Design the piston for a 50 mm hydraulic bore, used in two places on an underwater arm: a swinging cylinder with a 28 mm rod and a jaw with a 22 mm rod. Each rod ends in a shoulder, coned down to 1 mm less across than the rod, and an M16×1.5 stud reaching 24 mm back from it, with an O-ring of 13.5 × 1.5 mm in a relief beside the shoulder, 13.8 mm across and 3 mm wide. Pressure is 207 bar from either side, so it pushes with 40.6 kN and pulls with up to 32.8 kN. In the cylinder the oil port opens right at the floor of the bore, where the piston may come to rest. Bought PTFE seals and guide bands are available. The yearly need is 24.

Pressure comes from both sides, so one double-acting seal sits in the middle with a guide band on each side of it. The body is 49.6 mm across, and only the bands and seal touch the bore.

The small rod sets the material. Its shoulder leaves a seat of about 123 mm², and 40.6 kN on it makes 330 MPa. 17-4PH yields at 725 MPa.

The piston is 25 mm long. Its M16×1.5 thread ends in a counterbore 16.2 mm across and 3 mm deep, which squeezes the O-ring and stops oil leaking along the thread. The back is stepped down to 41.6 mm for 4 mm, so oil from the port can reach round it when it lies on the floor. Two 4 mm holes take a pin spanner. All grooves and the thread are cut in one chucking, which keeps them concentric.

The model, in FreeCAD:

```python
"""Medium piston."""

import FreeCAD as App
import Part
from FreeCAD import Vector

EDGE = 0.5
BORE = 50
PISTON = 25
PISTON_SEAL = 14.5
PISTON_BANDS = (8, 21)
PISTON_STEP = 4
PISTON_GAP = 0.2
SLIPPER = (5.5, 4.2)
WEAR_BAND = (1.5, 4)
STEM_SEAT = (16.2, 3)
PISTON_THREAD = 16
Z = Vector(0, 0, 1)


def turned(profile):
    """Revolves corners (r, z) about z."""
    points = [Vector(r, 0, z) for r, z in profile]
    face = Part.Face(Part.makePolygon(points + points[:1]))
    return face.revolve(Vector(0, 0, 0), Z, 360)


def groove(r, z, depth, width):
    """Four corners, in the order of rising z; a negative depth for a groove in a bore."""
    return [(r, z - width / 2), (r - depth, z - width / 2), (r - depth, z + width / 2), (r, z + width / 2)]


def piston_holes():
    """For a pin spanner."""
    pcd = PISTON_THREAD + 10
    return [Part.makeCylinder(4 / 2, 4, Vector(0, y, 0), Z) for y in (-pcd / 2, pcd / 2)]


r, (seat, deep) = BORE / 2 - PISTON_GAP, STEM_SEAT
grooves = [p for z, (depth, width) in ((PISTON_BANDS[0], WEAR_BAND), (PISTON_SEAL, SLIPPER), (PISTON_BANDS[1], WEAR_BAND)) for p in groove(r, z, depth - PISTON_GAP, width)]
part = turned([(PISTON_THREAD / 2, 0), (r - 4, 0), (r - 4, PISTON_STEP), (r - EDGE, PISTON_STEP), (r, PISTON_STEP + EDGE), *grooves, (r, PISTON - EDGE), (r - EDGE, PISTON),
               (seat / 2 + 0.3, PISTON), (seat / 2, PISTON - EDGE), (seat / 2, PISTON - deep), (PISTON_THREAD / 2, PISTON - deep)])

result = part.cut(piston_holes())
Part.show(result)
```
